- Removable front half of the round cover on an indoor robot's base. People see it, wipe it and knock it with their feet.
- Datum: the robot's vertical axis and the floor, mm.
- Below: a steel ring, radius 227 to 230, top at 87; the bumper's top is at 86.
- Above: the top cover's edge at 289. Behind the joint hangs a lip of 226.9 outside radius, down to 280.
- The rear half covers the other 180° at the same radius.
- Glued inside the front half: two blocks, held by M4 screws from below, and two tabs at each end, to which the rear half is screwed.
- On its face sit a camera bezel and two contact pads, their backs curved to radius 230.1.
- The bezel's collar is an oblong of 96 × 31, centred straight ahead at height 243. It reaches in to radius 228.5.
- The contacts' M4 studs pass through straight ahead, at 141 and 173.
- Volume: 200 a year, with no money for a large mould.

A half cylinder curves only one way, so it needs no mould. I cut it flat from 3 mm white ABS, about 717 × 201 mm, and bend it hot over a form. All openings are cut while it is flat.

The outside radius is 230, flush with the steel ring. That puts the inside at 227, 0.1 mm off the lip, which backs the top edge against knocks. The skirt fills the height from 87 to 288. The 1 mm left under the top cover lets it slide in from the front.

Each end stops 0.2 mm short of the half circle, so the two halves meet with a 0.4 mm gap.

The camera opening is an oblong of 97.2 × 31.6 at the outer face. Its edges are square to the sheet, so it narrows toward the inside. It clears the collar by 0.3 mm above and below; at the ends it clears it by 0.6 mm at the face and 0.3 mm at the collar's tip. So the collar sets the bezel's height. The stud holes are 4.5 mm.

The model, in CadQuery:

```python
"""Front skirt. z runs from its lower edge, 87 above the floor; the front faces -y."""

import math
import cadquery as cq

CLEAR = {3: 3.4, 4: 4.5, 5: 5.5, 6: 6.6, 8: 9}
SHELL_T = 3
BASE_R, SKIRT_Z, SEAM_Z, SEAM_GAP, TOP_GAP = 230, 87, 289, 0.4, 1  # the skirts slide in 1 above the bumper
BUMPER_R = 250
CAMERA_Z = 243
CAMERA = (90, 25, 25)
CAMERA_PLAY, BEZEL_COLLAR, COLLAR_PLAY = 2, (1, 1.5), 0.3  # the bezel's collar centres it in the skirt
CONTACT_LEVELS = (141, 173)


def curved(r, t, z0, z1, arc, middle=0):
    """A sheet rolled to outside radius r, over that arc."""
    return (
        cq.Workplane("XZ")
        .polyline([(r - t, z0), (r, z0), (r, z1), (r - t, z1)])
        .close()
        .revolve(arc, (0, 0, 0), (0, 1, 0))
        .rotate((0, 0, 0), (0, 0, 1), middle - arc / 2)
    )


def upright_sheet(room, r, t):
    """An upright sheet of outside radius r within the room; its edges are square to it."""
    core = cq.Workplane("XY").circle(r).extrude(SEAM_Z - SKIRT_Z)
    outside = core.intersect(room).faces("<Y").val()
    return cq.Workplane(obj=outside.thicken(-t))


def skirt(middle):
    return curved(BASE_R, SHELL_T, 0, SEAM_Z - TOP_GAP - SKIRT_Z, 180 - math.degrees(SEAM_GAP / BASE_R), middle)


grow = 2 * (CAMERA_PLAY + BEZEL_COLLAR[0] + COLLAR_PLAY)
window = (
    cq.Workplane("XZ")
    .center(0, CAMERA_Z - SKIRT_Z)
    .slot2D(CAMERA[0] + grow + 1, CAMERA[1] + grow)
    .extrude(BUMPER_R)
)
contact_holes = (
    cq.Workplane("XZ")
    .pushPoints([(0, z - SKIRT_Z) for z in CONTACT_LEVELS])
    .circle(CLEAR[4] / 2)
    .extrude(BUMPER_R)
)
front = skirt(-90).cut(upright_sheet(window, BASE_R + 1, SHELL_T + 2)).cut(contact_holes)

result = front
```
